A field robot's leg swings through 51 degrees, at under 3 degrees a second, on a fixed steel stub of 39.94 mm diameter. The leg's hub is 92 mm long, 55 mm outside and bored 45 mm right through, with a grease feed at mid-length, and it hangs between two steel cheeks 100 mm apart; a bearing is wanted in each end of the bore, to carry up to 13 kN across the stub and about 900 N against the cheek in skid turns, among mud and water. Eighty are needed a year, and worn ones must be replaceable on the farm.

Slow swinging under high load in mud suits a greased plain bearing. I choose phosphor bronze, which bears shock and runs well on steel. Over 40 x 25 mm, 13 kN is 13 MPa, moderate for greased bronze at this speed.

The sleeve is 25 mm long. Two of them leave 42 mm in the middle of the hub, a grease store right under the feed, from which grease works outward and pushes dirt with it.

A flange 3.5 mm thick and 50 mm across takes the side load on about 560 mm² between its chamfers, or 1.6 MPa. Two flanges and the hub add up to 99 mm, so the leg has 1 mm of play between the cheeks.

The outside is 45.07 mm for a press fit. I turn the bore to 40.04, which allows 0.04 for its closing as it is pressed in. In the hub's 5 mm steel wall it closes by nearer 0.054, so it ends at about 39.986, with 0.046 of running play: just over a thousandth of the stub's diameter, and still enough for greased bronze. Bore and seat are turned in one chucking from tube, which keeps them concentric.

The model, in FreeCAD:

```python
"""Leg bush."""

import FreeCAD as App
import Part
from FreeCAD import Vector

PRESS = 0.07
CLOSE_IN = 0.04
LEG_BUSH_D = 45
LEG_BUSH_L = 25
LEG_BUSH_FLANGE = 3.5
LEG_BUSH_FLANGE_D = 50
STUB_D = 40
BREAK = 0.5  # lead-in on turned edges and bores


def broken(profile, edge=BREAK):
    """A turned section, (r, z) anticlockwise, with a chamfer on each square outside corner."""
    out = []
    for a, b, c in zip(profile[-1:] + profile, profile, profile[1:] + profile[:1]):
        corner = Vector(*b)
        before, after = corner - Vector(*a), Vector(*c) - corner
        size = min(edge, 0.3 * before.Length, 0.3 * after.Length)
        before.normalize()
        after.normalize()
        if b[0] > 0 and before.cross(after).z > 0.99 and size >= 0.2:
            size = round(size, 1)
            start, end = corner - before * size, corner + after * size
            out += [(start.x, start.y), (end.x, end.y)]
        else:
            out.append(b)
    return out


def spin(profile):
    """Revolves a section (r, z) about z."""
    points = [Vector(r, 0, z) for r, z in profile]
    section = Part.Face(Part.makePolygon(points + points[:1]))
    return section.revolve(Vector(0, 0, 0), Vector(0, 0, 1), 360)


def flanged(flange, thick, outer, inner, length):
    """A flange below z = 0 and a sleeve above it."""
    return [(inner / 2, -thick), (flange / 2, -thick), (flange / 2, 0), (outer / 2, 0), (outer / 2, length), (inner / 2, length)]


LEG_BUSH = broken(flanged(LEG_BUSH_FLANGE_D, LEG_BUSH_FLANGE, LEG_BUSH_D + PRESS, STUB_D + CLOSE_IN, LEG_BUSH_L))

result = spin(LEG_BUSH)
Part.show(result)
```
